A plug-in unit takes 30 A from each busway tab through a pair of these pieces, set back to back. Four pairs to a unit make 24,000 a year.

Datum: the tab's middle plane, x 0; y runs toward the busway from the box's rear wall.

- Tab: 6.35 mm thick, front edge at y 48. The pair must find it when about 2 mm out of line, and stay pressed on it.
- Insulating base: a floor from y 0 to 4 with a slot 3.2 × 14.2 mm for the pair. The push of plugging in comes against this floor.
- Pocket beyond the floor: 23 × 30 mm, ending at y 59.
- Lead: ring terminal on an M5 screw at y −13.
- A steel leaf spring lies on the outside, with 3.1 mm holes at y 13, 5 mm either side of centre. It presses near y 55.
- Indoors; the contact must stay cool for years.

At first the copper itself presses hardest: spread by 0.4 mm, each half gives about 20 N and its 0.8 mm steel leaf about 4 N. Warm copper slackens over the years, while the leaf keeps up its force. The lasting force is thus the spring's, and this piece can be chosen for conduction alone: 1.5 mm copper, blanked, formed and silver plated to keep the contact's resistance low.

From the base, the strip runs straight to y 34 and steps outward. It is parallel from y 44 to 59. Two halves leave a 5.5 mm gap there, so the 6.35 mm tab spreads each by 0.4 mm and loads its spring. The tab overlaps the parallel part by 11 mm.

The ends flare to a 12.7 mm mouth, which accepts about 3 mm of misalignment.

The blade is 20 mm wide, but its tail is 14 mm. The step rests on the base's floor and takes the push of plugging in. The tail passes through the slot to the lead's screw.

At that 5.5 mm hole, a pair keeps 2 × (14 − 5.5) × 1.5 = 25.5 mm² of copper, or 1.2 A/mm². One shape makes both halves.

CAD program (build123d, mm):

```python
"""Stab half."""

from itertools import cycle, pairwise
from math import copysign, radians, tan
from build123d import *

def about(width, centre=0):
    return centre - width / 2, centre + width / 2


SHEET = 1.5
FLOOR = 4
M5_HOLE = 5.5
STAB_W = 20
TAIL_W = 14
STAB_BOLT = -13
STAB_RIVETS = [(13, -5), (13, 5)]


def section(t, points, radii):
    """Bent sheet seen on edge, from the corners and radii of its middle line."""
    ways = [(Vector(b) - Vector(a)).normalized() for a, b in pairwise(points)]
    mitres = [Vector(0, 0, t / 2).cross(a + b) / (1 + a.dot(b)) for a, b in pairwise([ways[0], *ways, ways[-1]])]
    faces = {side: [Vector(p) + side * m for p, m in zip(points, mitres)] for side in (1, -1)}
    with BuildSketch() as sketch:
        with BuildLine():
            for side, (here, *corners, end) in faces.items():
                for corner, (a, b), radius in zip(corners, pairwise(ways), cycle(radii)):
                    reach = (radius - side * copysign(t / 2, a.cross(b).Z)) * tan(radians(a.get_angle(b)) / 2)
                    flat = Line(here, corner - a * reach)
                    here = TangentArc(flat @ 1, corner + b * reach, tangent=a) @ 1
                Line(here, end)
            for k in (0, -1):
                Line(faces[1][k], faces[-1][k])
        make_face()
    return sketch.sketch


def fold(plane, span, t, *points, radii=None):
    """Adds a bent strip that reaches over span, square to the plane; the inside radius is one thickness as a rule."""
    with BuildSketch(plane.offset(span[0])) as sketch:
        add(section(t, points, radii or [1.5 * t]))
    extrude(sketch.sketch, span[1] - span[0], dir=plane.z_dir)


def block(x, y, z, mode=Mode.ADD):
    with Locations((sum(x) / 2, sum(y) / 2, sum(z) / 2)):
        Box(*(abs(b - a) for a, b in (x, y, z)), mode=mode)


def boss(plane, d, span, *points, mode=Mode.ADD):
    with Locations(plane.offset(sum(span) / 2)), Locations(*points or [(0, 0)]):
        Cylinder(d / 2, abs(span[1] - span[0]), mode=mode)


def pierce(plane, d, *points, span=(-400, 400)):
    boss(plane, d, span, *points, mode=Mode.SUBTRACT)


x = SHEET / 2
with BuildPart() as half:
    fold(Plane.XY, about(STAB_W), SHEET, (x, FLOOR), (x, 34), (3.5, 44), (3.5, 59), (7, 66))
    block((0, SHEET), (STAB_BOLT - 7, FLOOR), about(TAIL_W))
    pierce(Plane.YZ, M5_HOLE, (STAB_BOLT, 0))
    pierce(Plane.YZ, 3.1, *STAB_RIVETS)

result = half.part
```
